This vessel holds the wash water under a drone's body. Datum: the ground below the machine's centre; x right as seen from the front, y rear, z up, in mm.

1. At least 18 litres, unpressurised; mild detergent, sun.
2. Battery tray, 176 × 330, y -152 to 178, on top: M4 at (±80, ±130), z 444, open to the rear.
3. Battery guards: M4 at (±150, ±112), z 502.
4. Hold-down rods: M6 at (±176, ±48), z 396.
5. Side pads, 140 long, carry it at x ±181, z 369, rising outward at 32 degrees. Lugs at z 404 to 414, outer faces 142.4 apart, locate it lengthwise.
6. Pump: four M4, 74 × 40, front wall, z 292. Two spare M4 higher on this wall, x ±84, z 458.
7. Weld-in necks, 104 outside, 27 long, 80 spigot: filler rim (0, -243, 511), leaning 15 degrees forward; drain rim z 190, facing down.
8. Clear the 25 mm legs at y ±80, axis x = ±(357 - 0.364(z - 20)).
9. 120 a year.

One hollow piece with recesses on three sides, at 120 a year, points to rotomoulding. Its mould costs far less than a blow mould, and there are no seams to leak. HDPE takes welded necks, but sun makes it brittle, and detergent can crack it where it stays under stress, as round the inserts. So the powder must be a UV-stabilised grade with high stress-crack resistance. The wall is 4.2 mm, and the edges have 7 mm radii so that the powder fills them.

The body is widest, about 390 mm, near z 380, just above the pads, so its sloping shoulders rest on them. Below, it narrows towards the drain and empties there.

The battery's channel is 192 mm wide, which lets the 176 mm tray clear the rounded corners. It runs out at the rear. Side recesses, 144 mm long, take the rods and leave the lugs about 1 mm of play at each end. All recesses open upward with draft, so the mould releases.

It holds about 21 litres. The two spouts are opened to 80 mm and the holes for threaded inserts are drilled in a jig, because moulded holes would not be accurate enough.

CAD program (build123d, mm):

```python
"""Tank."""

import functools
import math
from collections import namedtuple
from build123d import *

ON_BASE = (Align.CENTER, Align.CENTER, Align.MIN)
ADD, CUT = Mode.ADD, Mode.SUBTRACT
UP = (0, 0, 1)
OUT = (1, 0, 0)
BOTH = (-1, 1)
PITCH = {2.5: 0.45, 3: 0.5, 4: 0.7, 5: 0.8, 6: 1, 8: 1.25}
Drilled = namedtuple("Drilled", "at along d depth thread sink reamed", defaults=(0, 0, False))  # thread: tapped length


def tan(a):
    return math.tan(math.radians(a))


def corners(x, y):
    return [(i * x, j * y) for i in BOTH for j in BOTH]


TANK_T, TANK_R = 4.2, 7
TANK_ROWS = [(228, 90, 72, 12), (262, 120, 105, 18), (360, 167, 176, 36), (378, 196, 194, 46), (502, 164, 188, 40)]  # z, half width, half length, corner cut
TANK_DECK, EAR_X, CHANNEL_Z, CHANNEL_X, CHANNEL_Y = 484, 128, 444, 96, -164
LEDGE_Z, LEDGE_X, LEDGE_Y = 396, 154, 72
NECK_D, NECK_LEAN, NECK_TOP, SPOUT_CHIN, NECK_BLEND, DRAIN_Z = 104, 15, (0, -243, 511), (0, -253, 386), 3, 190
NECK_L = 27
SPOUT_BORE = 80
HANGER_XY = corners(176, 48)
TRAY_SCREWS = corners(80, 130)
HOOP_Y = 112
HOOP_SCREW = 150
FRONT_NUTS = (84, 458)
PUMP_Z = 292
PUMP_SCREWS = corners(37, 20)


def outline(points):
    """A face through (x, y) or (x, y, corner radius)."""
    with BuildSketch(mode=Mode.PRIVATE) as sketch:
        with BuildLine():
            Polyline(*[p[:2] for p in points], close=True)
        make_face()
        for x, y, r in (p for p in points if len(p) == 3):
            fillet(sketch.vertices().sort_by_distance((x, y, 0))[0], r)
    return sketch.sketch


def plan(points, z0, z1, mode=ADD):
    """An outline in x and y, from z0 to z1."""
    extrude(Plane.XY.offset(z0) * outline(points), z1 - z0, dir=UP, mode=mode)


def rod(at, along, d, length, mode=ADD):
    with Locations(Plane(at, z_dir=along)):
        Cylinder(d / 2, length, align=ON_BASE, mode=mode)


def slab(x, y, z, r=0, mode=ADD):
    """A block between pairs of x, y and z, with upright corners of radius r."""
    plan([(x[i], y[j], r) if r else (x[i], y[j]) for i, j in ((0, 0), (1, 0), (1, 1), (0, 1))], *z, mode)


def half(size):
    return -size / 2, size / 2


def drill(holes):
    for hole in holes:
        back = Vector(hole.at) - Vector(hole.along)
        if hole.thread:
            rod(back, hole.along, hole.d, hole.thread + 1, CUT)
        rod(back, hole.along, hole.d - PITCH[hole.d] if hole.thread else hole.d, hole.depth + 1, CUT)
        if hole.sink:
            with Locations(Plane(hole.at, z_dir=hole.along)):
                Cone(hole.sink / 2, 0, hole.sink / 2, align=ON_BASE, mode=CUT)


def faceted(facets):
    return Solid(Shell([Face(Wire.make_polygon(f)) for f in facets])).fix()


def stacked(rows):
    """Flat facets between outlines that have the same number of corners."""
    return faceted([rows[0], rows[-1]] + [[a[k - 1], a[k], b[k], b[k - 1]] for a, b in zip(rows, rows[1:]) for k in range(len(a))])


def frame(at, z, x=None):
    return Plane(at, x_dir=x, z_dir=z).location


def hole_at(place, d, depth):
    return Drilled(tuple(place.position), tuple(-Plane(place).z_dir), d, depth)


NECK = Pos(*NECK_TOP) * Rot(NECK_LEAN, 0, 0)
DRAIN = Pos(0, 0, DRAIN_Z) * Rot(180, 0, 0)
SPOUTS = [mouth * Pos(0, 0, -NECK_L) for mouth in (NECK, DRAIN)]
EAR_Z = TANK_ROWS[-1][0]


def tank_wall(z, row):
    """A frame on the front wall, between a row and the next; z points out."""
    (z0, _, y0, _), (z1, _, y1, _) = TANK_ROWS[row:row + 2]
    return frame((0, -y0 - (y1 - y0) * (z - z0) / (z1 - z0), z), (0, z0 - z1, y0 - y1), OUT)


PUMP = tank_wall(PUMP_Z, 1)
M4_NUTS = ([Pos(x, y, CHANNEL_Z) for x, y in TRAY_SCREWS] + [Pos(x, y, EAR_Z) for x, y in corners(HOOP_SCREW, HOOP_Y)] + [PUMP * Pos(x, y) for x, y in PUMP_SCREWS]
           + [tank_wall(FRONT_NUTS[1], 3) * Pos(s * FRONT_NUTS[0], 0) for s in BOTH])
M6_NUTS = [Pos(x, y, LEDGE_Z) for x, y in HANGER_XY]
TANK_HOLES = [hole_at(p, d, TANK_T + 1.5) for d, places in ((6, M4_NUTS), (9, M6_NUTS), (SPOUT_BORE, SPOUTS)) for p in places]


def hollow(x, y, z, draft):
    """A recess that opens upward from z, between pairs of x and y."""
    return stacked([[(x[0] - d, y[0] - d, z + h), (x[1] + d, y[0] - d, z + h), (x[1] + d, y[1] + d, z + h), (x[0] - d, y[1] + d, z + h)] for h, d in ((0, 0), (120, 120 * tan(draft)))])


@functools.cache
def tank_body(inset=0):
    """The tank without its spouts; with inset, the room inside it."""
    if inset:
        return offset(tank_body(), -inset)
    eight = lambda w, l, c: [(i * x, j * y) for i, j in ((1, 1), (-1, 1), (-1, -1), (1, -1)) for x, y in ((w, l - c), (w - 1.5 * c, l))[::i * j]]
    with BuildPart() as part:
        add(stacked([[(x, y, z) for x, y in eight(*size)] for z, *size in TANK_ROWS]))
        add(hollow((-EAR_X, EAR_X), (-250, 250), TANK_DECK, 22), mode=CUT)
        add(hollow((-CHANNEL_X, CHANNEL_X), (CHANNEL_Y, 250), CHANNEL_Z, 2), mode=CUT)
        for s in BOTH:
            add(hollow(sorted((s * LEDGE_X, s * 250)), (-LEDGE_Y, LEDGE_Y), LEDGE_Z, 1.5), mode=CUT)
        fillet(part.edges(), TANK_R)
    return part.part


@functools.cache
def tank_skin(inset=0):
    """The closed moulding; with inset, the room inside it."""
    r, body = NECK_D / 2 - inset, tank_body(inset)
    with BuildPart() as spout:
        rod((SPOUTS[0] * Pos(0, 0, -inset)).position, -Plane(NECK).z_dir, 2 * r, 230)
        split(bisect_by=Plane(SPOUT_CHIN, z_dir=(0, 1, 2)).offset(inset))
        fillet(spout.faces().sort_by(Axis.Z)[0].edges(), 14 - inset)
        fillet(spout.faces().sort_by(Axis.Z)[-1].edges(), TANK_R - inset)
        slab(half(NECK_D), (CHANNEL_Y - TANK_R - inset / 2, 0), (CHANNEL_Z - 20, TANK_DECK), mode=CUT)
    with BuildPart() as part:
        add(body)
        add(spout.part)
        fillet(part.edges(Select.NEW), NECK_BLEND + inset)
        rod((0, 0, DRAIN_Z + NECK_L + inset), UP, 2 * r, 30)
        fillet(part.edges(Select.NEW), NECK_BLEND + inset)
        fillet(part.faces().sort_by(Axis.Z)[0].edge(), TANK_R - inset)
    return part.part


outside, inside = tank_skin(), tank_skin(TANK_T)
with BuildPart() as part:
    add(outside)
    add(inside, mode=CUT)
    drill(TANK_HOLES)

result = part.part
```
